A wire feeder on a robot arm stands at welding voltage, up to about 100 V before the arc strikes, while the steel bracket under it is earthed. The two must be joined firmly and kept apart electrically.

- Feeder: its foot is 88 x 66 mm and 5 mm thick, with four holes for M5 on a 70 x 50 mm rectangle. It is screwed down from above with M5 x 16.
- Bracket: 4 mm thick, with a flat 80 mm wide. Two M5 x 16 screws come up through it, 112 mm apart on the long centre line of that rectangle. It has 10 mm holes under the feeder's screws.
- The feeder's outlet is 77 mm above its foot and must lie 89 mm above the bracket.
- Feeder, hoses and cables load it with up to 150 N.
- Metal dust settles here.
- 1,000 a year.

The outlet height leaves 89 − 77 = 12 mm between foot and bracket, and a solid plate of that thickness fills it. Phenolic laminate insulates, stands warmth and takes a thread.

All six holes are tapped M5 right through, so there are no nuts to bridge the gap. No screw touches both sides. The feeder's screws go 11 mm deep and end 1 mm above the bracket, over its 10 mm holes. The bracket's screws stand beyond the ends of the foot, 9.5 mm from its edge.

The plate is 128 x 70 mm. The length comes from the outer screws, whose centres lie 8 mm from its ends, and the width stays on the bracket's flat.

It is sawn cold from sheet, then drilled and tapped. A laser would char the edge, and charred laminate conducts, just where the metal dust already shortens the path.

CAD program (CadQuery, mm):

```python
"""Feeder insulator. Its underside, on the bracket, is at z = 0. x runs toward the feeder's outlet from the axis of the arm's elbow, and y is measured from the line of the welding wire, so the middle of the plate and of the feeder's four screws is at (-160, 21)."""

import cadquery as cq

FEEDER_SCREWS, INSULATOR_SCREWS = [(x, y) for x in (-195, -125) for y in (-4, 46)], [(x, 21) for x in (-216, -104)]
INSULATOR_AT, INSULATOR_SIZE, INSULATOR_T = (-160, 21), (128, 70), 12
INSULATOR_THREADS = 5  # feeder and bracket screws, tap through

plate = (
    cq.Workplane("XY")
    .pushPoints([INSULATOR_AT])
    .box(*INSULATOR_SIZE, INSULATOR_T, centered=(True, True, False))
    .faces(">Z")
    .workplane(origin=(0, 0, 0))
    .pushPoints(FEEDER_SCREWS + INSULATOR_SCREWS)
    .hole(INSULATOR_THREADS)
)

result = plate
```
